- The front half of a round cleaning robot's rim. It moves back 4 mm when it touches something, and so trips two switches.
- Datum: robot's middle on the floor; x forward, z up.
- Guides: two 7.1 mm spigots at (121, ±64). Between the posts below and the shell above, z 65.3 to 67.7 is free.
- Sprung levers push it forward at (146, ±63), z = 28.5, with 1 N each, rising to 1.7 N. They reach their switches after 2.7 mm of its travel.
- Behind it: chassis and shell up to radius 153.2, with a wall of the shell behind each end, of radius 153, that stands up to z = 67 from x = -9.4 back to -17.2; deck of radius 143; top plate of radius 149 from z = 72 to 74.4.
- The rear shell has radius 160. Its edges stand at x = -31.8 at z = 16.5 and lean forward 16.3 degrees going up.
- It carries a curved infrared window, z 33.1 to 58.4, from x = 9.6 forward at its lower edge, with ends that lean like the shell's, and a lower strip that meets it at z = 21.3.
- Impact: 2.95 kg at 0.29 m/s, or 0.12 J.
- Limits: radius 185, height 85.
- 200,000 a year, white, visible.

Since the bumper has to touch first, its wall stands at radius 161.9, outside the rear shell's 160, and a rubbing rib near the floor reaches 165. The rim ends at 76 mm, so a low sofa meets it before the top plate. It is moulded in ABS, with a wall 2.5 mm thick. The rim's crown is solid and 3 mm thick, a fifth more than the wall. The hollow under it reaches up to z = 73 for this: at 72 the crown would be 3.9 mm thick, and its white face might show sink marks. The shoulder outside the hollow thins to 2 mm, and the leg from the crown to the inner lip to 1.6 mm.

Two tongues, 2 mm thick, lie in the 2.4 mm of free height. Each has a slot 11 mm long round its 7.1 mm spigot, which gives the 4 mm of travel and stops it at both ends. Nearly 0.4 mm of play each side lets the bumper yaw, so that a glancing hit trips one switch. That takes over 1.3 degrees about the far spigot, and the slots allow 1.8. The webs that close the rim's ends therefore stop at z = 67.5, and pass 0.5 mm above the shell's wall behind them; if they hung down to z = 65, they would catch on it after 0.5 degrees. The yaw needs room at the lower strip too, whose ends would meet the chassis at about 1 degree: the strip's designer is asked to cut them back 2 mm on the inside.

An inner lip reaches in to radius 148, under the top plate's edge, and hides the gap above. The window's opening has bevelled sills, so that one slide of the mould can leave it forward. Inside the rubbing rib, 14 small ribs give the lower strip something to be welded to. The ends lean 16.3 degrees, parallel to the shell's edges.

CAD program (FreeCAD, mm):

```python
"""Bumper."""

import FreeCAD as App
import Part
from FreeCAD import Vector
from math import atan2, cos, radians, sin, tan

DRAFT = 0.6
WALL = 2.0
PLAY = 0.2
HEIGHT = 76
SKIRT_Z = 16.5
SHELL_WALL = 2.5
GAP_LEAN = 16.3  # the gap between shell and bumper leans back toward the floor
BUMPER_END_X = -21.5
TONGUE_POST = (121, 64)
POST_TOP = 65.3
SPIGOT_D = 7
BUMPER_Z, BUMPER_R, BUMPER_TRAVEL = 21.3, 161.9, 4
LIP_R, LIP_Z = 148, 67.5
WINDOW_Z0, WINDOW_Z1, WINDOW_X = 33, 58.5, 9.5
RUB_R, RUB_TOP, RUB_X = 165, 28, 8
TONGUE_PLAY = 0.4  # each side of a spigot


def leaning(x, z):
    """x at height z on a line that passes x at the skirt's edge and leans like the bumper gap."""
    return x + (z - SKIRT_Z) * tan(radians(GAP_LEAN))


def rect(x0, x1, y0, y1, z):
    return Part.makePolygon([Vector(x0, y0, z), Vector(x1, y0, z), Vector(x1, y1, z), Vector(x0, y1, z), Vector(x0, y0, z)])


def outline(points):
    """A polygon of (x, z). A point with a third number is rounded to that radius."""
    corners = [Vector(p[0], 0, p[1]) for p in points]
    bends = []
    for i, p in enumerate(points):
        corner = corners[i]
        if len(p) == 3:
            r = p[2]
            u = (corners[i - 1] - corner).normalize()
            v = (corners[(i + 1) % len(corners)] - corner).normalize()
            half = u.getAngle(v) / 2
            middle = corner + (u + v).normalize() * (r / sin(half) - r)
            bends.append((corner + u * (r / tan(half)), middle, corner + v * (r / tan(half))))
        else:
            bends.append((corner,))
    edges = []
    for i, bend in enumerate(bends):
        edges.append(Part.LineSegment(bends[i - 1][-1], bend[0]).toShape())
        if len(bend) == 3:
            edges.append(Part.Arc(*bend).toShape())
    return Part.Face(Part.Wire(edges))


def oval(length, width, x, y, z):
    r, s = width / 2, (length - width) / 2
    return Part.Wire([
        Part.LineSegment(Vector(x - s, y - r, z), Vector(x + s, y - r, z)).toShape(),
        Part.Arc(Vector(x + s, y - r, z), Vector(x + s + r, y, z), Vector(x + s, y + r, z)).toShape(),
        Part.LineSegment(Vector(x + s, y + r, z), Vector(x - s, y + r, z)).toShape(),
        Part.Arc(Vector(x - s, y + r, z), Vector(x - s - r, y, z), Vector(x - s, y - r, z)).toShape(),
    ])


def spin(profile):
    """Revolves a profile of (radius, z) about z. The seam lies at the rear."""
    face = outline(profile).rotated(Vector(0, 0, 0), Vector(0, 0, 1), 180)
    return face.revolve(Vector(0, 0, 0), Vector(0, 0, 1), 360)


def across(profile, y0, y1):
    """Extrudes a profile of (x, z) from y0 to y1."""
    return profile.translated(Vector(0, y0, 0)).extrude(Vector(0, y1 - y0, 0))


def ahead_of(x):
    return outline([(leaning(x, 0), 0), (260, 0), (260, 90), (leaning(x, 90), 90)])


def bumper_r(z):
    return BUMPER_R - (z - BUMPER_Z) * 0.03


def window_side():
    lean = lambda z: WINDOW_X + (z - WINDOW_Z0) * tan(radians(GAP_LEAN))
    return outline([(lean(30), 30), (260, 30), (260, WINDOW_Z1 + 0.4), (lean(WINDOW_Z1), WINDOW_Z1 + 0.4, 4.5)])


def window_cutter(reach=165):
    """The window's opening. Its sills are bevelled, so that one slide can leave it forward."""
    ring = spin([(157, WINDOW_Z0 + 1), (162, WINDOW_Z0), (reach, WINDOW_Z0), (reach, WINDOW_Z1), (162, WINDOW_Z1), (157, WINDOW_Z1 - 1)])
    return ring.common(across(window_side(), -300, 300))


def make_bumper():
    x, y = TONGUE_POST
    body = spin([(BUMPER_R - SHELL_WALL, BUMPER_Z), (BUMPER_R, BUMPER_Z), (bumper_r(73), 73), (158, HEIGHT), (155.8, HEIGHT), (153.9, 70, 3.5), (LIP_R, 70), (LIP_R, LIP_Z),
                 (152.8, LIP_Z), (155, 68.8), (156.6, 73), (bumper_r(73) - SHELL_WALL, 73)])

    # webs close the rim's two ends, and pass over the shell's inner walls when the bumper yaws
    webs = spin([(153.6, LIP_Z), (159, LIP_Z), (159, 73.5), (156, 73.5), (153.6, 68.5)])
    webs = webs.cut(across(ahead_of(BUMPER_END_X + WALL), -170, 170))
    body = body.fuse(webs).common(across(ahead_of(BUMPER_END_X), -170, 170)).removeSplitter()

    # rubbing strip
    strip = spin([(160.5, BUMPER_Z), (RUB_R, BUMPER_Z), (RUB_R - 0.1, RUB_TOP - 0.8, 0.8), (160.5, RUB_TOP + 0.4)])
    ends = [(RUB_X - 3, -160), (RUB_X + 3, -168), (170, -168), (170, 168), (RUB_X + 3, 168), (RUB_X - 3, 160), (RUB_X - 3, -160)]
    span = Part.Face(Part.makePolygon([Vector(px, py, BUMPER_Z) for px, py in ends]))
    height = RUB_TOP + 1 - BUMPER_Z
    # the strip's slanted ends lean in by 3 degrees, square to their own faces
    lean = height * tan(radians(3)) / cos(atan2(6, 8))
    body = body.fuse(strip.common(span.extrude(Vector(lean, 0, height)))).removeSplitter()

    # slotted tongues, which ride on the shell's spigots
    z0 = POST_TOP + PLAY
    widening = 2 * (LIP_Z - z0) * tan(radians(10))
    length, width = SPIGOT_D + 0.05 + BUMPER_TRAVEL, SPIGOT_D + 2 * TONGUE_PLAY
    for side in (1, -1):
        tongue = Part.Face(oval(47, 20, x + 15, side * y, z0)).extrude(Vector(0, 0, LIP_Z - z0))
        tongue = tongue.common(Part.makeCylinder(304 / 2, HEIGHT))
        slot = Part.makeLoft([
            oval(length, width, x + BUMPER_TRAVEL / 2, side * y, z0),
            oval(length + widening, width + widening, x + BUMPER_TRAVEL / 2, side * y, LIP_Z),
        ], True, True)
        body = body.fuse(tongue.cut(slot)).removeSplitter()

    hollow = spin([(158, BUMPER_Z), (RUB_R - SHELL_WALL, BUMPER_Z), (RUB_R - SHELL_WALL - 0.2, RUB_TOP - 3), (158, RUB_TOP - 2)])
    height = RUB_TOP - BUMPER_Z
    span = Part.Face(rect(RUB_X + 5, 170, -170, 170, BUMPER_Z)).extrude(Vector(height * tan(radians(3)), 0, height))
    body = body.cut(hollow.common(span))

    # ribs in the rubbing strip's hollow, to which the lower strip is welded
    foot = RUB_TOP - 1.8
    d = (foot - BUMPER_Z) * tan(radians(DRAFT))
    r0, r1 = BUMPER_R - SHELL_WALL, RUB_R - 2
    rib = Part.makeLoft([rect(r0, r1, -0.8, 0.8, BUMPER_Z), rect(r0 - d, r1 + d, -0.8 - d, 0.8 + d, foot)], True, True)
    ribs = [rib.rotated(Vector(0, 0, 0), Vector(0, 0, 1), angle) for angle in range(-78, 79, 12)]
    body = body.multiFuse(ribs).removeSplitter()

    return body.cut(window_cutter()).removeSplitter()


result = make_bumper()
Part.show(result)
```
